Two M1.6 screws hold a small gearmotor to the end wall of a plastic frame, and their heads would crush it. We need something to go under them: 40,000 a year.

Measure from the motor's axis and the wall's outer face. The screws are 9 mm apart, level with the axis, one each side. Heads are 2.8 mm across and 0.5 mm high, and each screw pulls with 156 N. The wall is ABS, 1.6 mm thick, with a 4.3 mm slot from the axis upward and a 1.9 mm slot from each screw downward. Behind it is the gearbox's face, 12 mm wide and 10 high.

The screws are 3.5 mm long and must still pass through the gearbox's 0.8 mm face plate. A wheel hub, 5 mm across, turns on the axis and comes within 0.3 mm of the wall. The wheel's web is 1.9 mm out, and its rim leaves a radius of 11 mm free.

Under one head alone there is only about 2.3 mm² of wall, so 156 N gives 68 MPa, more than ABS stands. A single steel plate under both heads spreads the load. At 14 x 10 mm it covers the gearbox's whole face, so some 59 mm² of wall is squeezed between the two: 312 / 59 = 5.3 MPa on average. So thin a plate bends a little, and the wall near the heads takes more. If the load spreads at only 45° through the plate, some 7 mm² of wall carries each screw: 156 / 7 = 22 MPa, about half of what ABS stands.

Thickness is squeezed from two sides. The screws' length allows 1.1 mm, and the web 1.4 mm less some running clearance. I take 0.8 mm, which leaves about 0.6 mm between heads and web.

The 5.6 mm bore lets the hub turn with 0.3 mm all round. The screw holes are 1.7 mm, and 0.85 mm of metal remains between them and the bore, just over the sheet's thickness, so they pierce cleanly. The plate is symmetrical and fits either way round. It is blanked from DC01 steel, tumbled and zinc plated.

The model, in FreeCAD:

```python
"""Motor plate."""

import FreeCAD as App
import Part
from FreeCAD import Vector

MOTOR_H = 10
MOUNT_PITCH = 9
CLAMP_W, CLAMP_T, CLAMP_R, CLAMP_BORE, CLAMP_HOLE = 14, 0.8, 1, 5.6, 1.7  # the motor plate

# Lies under both screw heads and clamps the end wall to the gearbox's whole face; the wheel's hub turns in its bore
plate = Part.makeBox(CLAMP_W, MOTOR_H, CLAMP_T, Vector(-CLAMP_W / 2, -MOTOR_H / 2, 0))
upright = [e for e in plate.Edges if abs(e.tangentAt(e.FirstParameter).z) > 0.99]
plate = plate.makeFillet(CLAMP_R, upright)

bore = Part.makeCylinder(CLAMP_BORE / 2, CLAMP_T + 2, Vector(0, 0, -1))
holes = [
    Part.makeCylinder(CLAMP_HOLE / 2, CLAMP_T + 2, Vector(x, 0, -1))
    for x in (-MOUNT_PITCH / 2, MOUNT_PITCH / 2)
]
plate = plate.cut([bore] + holes)

result = plate
Part.show(result)
```
